Where the 8 mm mains cord leaves the tail of a hand-held sander, it is bent at every stroke and needs protection from kinking at the edge of the housing. The tail has a 13 mm round hole and, between about 2.6 and 7.2 mm inside its outer face, a groove at least 20 mm across; both are split lengthwise, so the part is laid in before the housing closes, with the cord already threaded through. A separate clamp further in takes the cord's pull, there is free space behind the tail, and we make 100,000 sanders a year.

Bending should be spread along the cord, so the guard is a long sleeve in EPDM rubber that gets more supple toward its end. It stands 51.5 mm out of the tail and tapers from 13 mm at the root to 10.8 mm near the tip, round an 8 mm bore that fits the cord. A short bead of 13.2 mm with rounded edges finishes the end.

Inside the tail, a flange 18 mm across and 4.3 mm thick fills the housing's groove with a little play and keeps the guard from being pulled out. The neck matches the 13 mm hole. The guard is pressed between two mould halves that part along its axis, with a pin for the bore that is drawn first.

CAD program (FreeCAD, mm):

```python
"""Cord guard."""

import FreeCAD as App
import Part
from FreeCAD import Vector

CORD_D = 8
GUARD_D, GUARD_L, GUARD_FLANGE = 13, 51.5, (-7, -2.7)

front, rear = GUARD_FLANGE
r, bore = GUARD_D / 2, CORD_D / 2

profile = Part.makePolygon([
    Vector(x, 0, z) for x, z in [
        (bore, front), (9, front), (9, rear), (r, rear), (r, 1),
        (r - 1.1, GUARD_L - 4), (r + 0.1, GUARD_L - 2.8),
        (r + 0.1, GUARD_L), (bore, GUARD_L), (bore, front),
    ]
])
guard = Part.Face(profile).revolve(Vector(0, 0, 0), Vector(0, 0, 1), 360)

# both rims of the end collar
rims = [
    e for e in guard.Edges
    if isinstance(e.Curve, Part.Circle) and abs(e.Curve.Radius - (r + 0.1)) < 1e-4
]
result = guard.makeFillet(1, rims)

Part.show(result)
```
